Four plastic posts on each side of a toy carry swinging leg levers, with a sliding bar above the levers. Something must keep levers and bar from lifting off and stop the posts leaning.

Datum: x forward and y outward from the middle of the drive axle, heights from the floor. The posts are 4.5 mm across, end at 24 mm and have pilots for 2 mm screws. They stand at (36.3, 23.9), (24.4, 30.1), (9.3, 25) and (−8.4, 28.2). The bar's top is at 23.8 mm and it slides 1.2 mm each way. When a leg is wrenched, its post feels about 20 N sideways near the top.

Keep clear of a gearbox inboard of y 19.2, of a motor's tail that stands out of it to y 20, and of a 4.6 mm boss at (31.5, 33.2). The toy's other side is the mirror image. 200,000 a year.

A strip across all four post tops does both jobs. It lies on the posts at 24 mm, so the bar keeps 0.2 mm of headroom and slides freely. Screwed to every post, it lets a wrenched one lean on the other three.

I keep it completely flat: 1.2 mm thick, no ribs, no countersinks. Turned over, it becomes its own mirror image, so one mould serves both sides.

ABS is stiff enough and cheap. Even the whole 20 N on one 2 mm screw presses on the strip with only 20 / (2 × 1.2) = 8.3 MPa.

The outline follows the zigzag of the posts. It stays outboard of y 21, clear of the gearbox, and draws in beside the front post to pass the boss with about 1.7 mm to spare. The holes are 2.2 mm, so four screws find their posts despite moulding tolerances. Corners are rounded to 2 mm.

The model, in FreeCAD:

```python
"""Retainer. A flat strip that ties the tops of the four posts; turned over, it serves the right side.
x and y are the toy's; z = 0 is the middle of the strip's thickness, 24.6 mm above the floor."""

import math

import FreeCAD as App
import Part
from FreeCAD import Vector

SMALL_CLEAR = 2.2
PIVOTS = ((36.3, 23.9), (24.4, 30.1), (9.3, 25), (-8.4, 28.2))
RETAINER_THICK = 1.2
RETAINER_OUTLINE = ((-11.2, 23), (8, 21.5), (39.3, 21.2), (39.3, 26.5), (29.5, 29.2), (26.8, 32.6), (22, 32.6), (17, 29.5), (-5, 29.5), (-11.2, 31))


def rounded_polygon(points, radius, z):
    """A face at height z, bounded by the polygon with its corners rounded."""
    corners = [Vector(x, y, z) for x, y in points]
    arcs = []
    for i, corner in enumerate(corners):
        back = (corners[i - 1] - corner).normalize()
        ahead = (corners[(i + 1) % len(corners)] - corner).normalize()
        half = back.getAngle(ahead) / 2
        reach = radius / math.tan(half)
        middle = corner + (back + ahead).normalize() * (radius / math.sin(half) - radius)
        arcs.append((corner + back * reach, middle, corner + ahead * reach))

    edges = []
    for i, (start, middle, end) in enumerate(arcs):
        edges.append(Part.LineSegment(arcs[i - 1][2], start).toShape())
        edges.append(Part.Arc(start, middle, end).toShape())
    return Part.Face(Part.Wire(edges))


outline = rounded_polygon(RETAINER_OUTLINE, 2, -RETAINER_THICK / 2)
retainer = outline.extrude(Vector(0, 0, RETAINER_THICK))
holes = [Part.makeCylinder(SMALL_CLEAR / 2, RETAINER_THICK + 2, Vector(x, y, -RETAINER_THICK / 2 - 1)) for x, y in PIVOTS]

result = retainer.cut(holes)
Part.show(result)
```
